For a robot's steering drive, design the body round its 200 W motor. The motor sits on top of a gear, on one axis; z is measured up from the wheel fork below.

- Seat: a flat face at z = 51 with six M4 threads on an 84 mm circle. In its middle the gear's ring, 70 mm in diameter, stands up to z = 55, and its screw heads to z = 58.
- Lower rotor bearing: 25 × 37 × 7 mm, at z = 61 to 68.
- Stator: 60 mm outside, z = 72 to 94, glued in. Its windings, 54 mm across, reach from z = 69 to 98.
- Top cover: seat at z = 112, a 60 mm spigot 3 mm deep, four M3 screws on a 68 mm circle.
- One 6 mm cable leaves sideways at z = 102 through an M12 gland.
- A frame beam stands 71 mm from the axis.
- The motor's 1.9 N m peak torque, its heat, and spray from outside.
- 400 a year.

Rotor, stator and gear must run on one axis, and the stator's heat has to get out. A turned 6061-T6 body does both: it conducts well, and its round seats need only a lathe.

The gear's ring already stands proud of the seat, so a 70 mm bore in the foot centres on it. That bore ends at z = 58.5, half a millimetre above the screw heads. A floor there, 9.5 mm thick, carries the bearing seat; a 2.5 mm lip under the bearing, with a 34 mm hole for the rotor, sets its height. The seat is bored 0.014 mm under 37 mm for a light press.

Above, a 56 mm bore clears the lower windings, and its step at z = 72 sets the stator's height. The 60 mm bore then runs to the top and also takes the cover's spigot.

The barrel is 75 mm outside. Its 7.5 mm wall holds four M3 threads, 9 mm deep, with 2 mm of metal outside them. The foot is 94 mm across and 10 mm thick, with six 4.5 mm holes. A 12 mm side hole, tapped M12 × 1.5, takes the gland. On the plain round barrel the gland's face, 15 mm across, would stand off by up to 37.5 − √(37.5² − 7.5²) = 0.8 mm at its sides, and its own seal couldn't close that against spray. So the hole is spot-faced, 18 mm across and 1 mm deep, which clears the corners of the gland's hexagon at 17.3 mm. The seat is flat over a width of 2 × √(37.5² − 36.5²) = 17.2 mm, stops 1 mm below the top cover's joint, and leaves 6.5 mm of wall for the thread. The joints at the foot and the top cover have no seal of their own, and are bedded in sealant.

CAD program (build123d, mm):

```python
"""Motor housing."""

from math import cos, radians, sin
from build123d import *

SPLINE_Z = 47
SPLINE_T = 8
SPLINE_D = 70
SPLINE_TOP = SPLINE_Z + SPLINE_T
FOOT_D, FOOT_Z, FOOT_TOP, FOOT_PCD = 94, 51, 61, 84
MOTOR_D = 75
STATOR_D = 60
STATOR_Z = 72
B6805 = (25, 37, 7)
LOW_BEARING_Z = 61
MOTOR_GLAND_Z = 102
GLAND_FLAT = (18, 1)  # across and deep: the gland's own seal needs a flat seat on the round barrel
MOTOR_TOP = 112
CAP_PCD = 68
GRIP = 0.007  # what bearing seats are under size a side
PITCH = {2.5: 0.45, 3: 0.5, 4: 0.7, 5: 0.8, 6: 1, 8: 1.25, 12: 1.5}
CLEAR = {3: 3.4, 4: 4.5, 5: 5.5, 6: 6.6, 8: 9}
UP = (0, 0, 1)
HANGING = (Align.CENTER, Align.CENTER, Align.MAX)
FLIP = Rot(180, 0, 0)


def facing(point, normal):
    """A place on an upright wall: z out of it, y up."""
    return Plane(point, x_dir=Vector(UP).cross(Vector(normal)), z_dir=normal).location


def circle_of(pcd, count, z=0, start=0):
    return [Pos(pcd / 2 * cos(a), pcd / 2 * sin(a), z) for a in (radians(start + 360 * k / count) for k in range(count))]


def chamfered(profile):
    """The corners of a turned profile (r, z, chamfer), with each chamfer as its two ends."""
    points = []
    for before, here, after in zip(profile[-1:] + profile, profile, profile[1:] + profile[:1]):
        p = Vector(here[:2])
        points += [p + (Vector(q[:2]) - p).normalized() * here[2] for q in (before, after)] if len(here) > 2 else [p]
    return [(p.X, p.Y) for p in points]


def half_section(profile):
    with BuildSketch(Plane.XZ) as section:
        Polygon(*chamfered(profile), align=None)
    return section.sketch


def holes(places, d, depth):
    with Locations(*places):
        Cylinder(d / 2, depth, align=HANGING, mode=Mode.SUBTRACT)


def drilled_depth(d, depth):
    return depth + 3 * PITCH[d]


def blind_threads(places, d, depth):
    holes(places, d, depth)
    holes(places, d - PITCH[d], drilled_depth(d, depth))


FOOT_SCREWS = circle_of(FOOT_PCD, 6, FOOT_Z, 30)
M3_THREAD = 9
MOTOR_HOUSING = [
    (SPLINE_D / 2, FOOT_Z, 0.5), (FOOT_D / 2, FOOT_Z, 0.5), (FOOT_D / 2, FOOT_TOP, 0.5), (MOTOR_D / 2, FOOT_TOP),
    (MOTOR_D / 2, MOTOR_TOP, 0.3), (STATOR_D / 2, MOTOR_TOP, 0.5), (STATOR_D / 2, STATOR_Z), (28, STATOR_Z), (28, LOW_BEARING_Z + B6805[2]),
    (B6805[1] / 2 - GRIP, LOW_BEARING_Z + B6805[2], 0.5), (B6805[1] / 2 - GRIP, LOW_BEARING_Z), (17, LOW_BEARING_Z), (17, SPLINE_TOP + 3.5),
    (SPLINE_D / 2, SPLINE_TOP + 3.5)]
CAP_SCREWS = circle_of(CAP_PCD, 4, start=45)
MOTOR_GLAND = facing((GLAND_FLAT[1] - MOTOR_D / 2, 0, MOTOR_GLAND_Z), (-1, 0, 0))

with BuildPart() as housing:
    revolve(half_section(MOTOR_HOUSING))
    holes([p * FLIP for p in FOOT_SCREWS], CLEAR[4], FOOT_TOP - FOOT_Z)
    blind_threads([Pos(0, 0, MOTOR_TOP) * p for p in CAP_SCREWS], 3, M3_THREAD)
    holes([MOTOR_GLAND * Pos(0, 0, 2 * GLAND_FLAT[1])], GLAND_FLAT[0], 2 * GLAND_FLAT[1])  # the cutter starts outside the barrel
    holes([MOTOR_GLAND], 12, 10)

result = housing.part
```
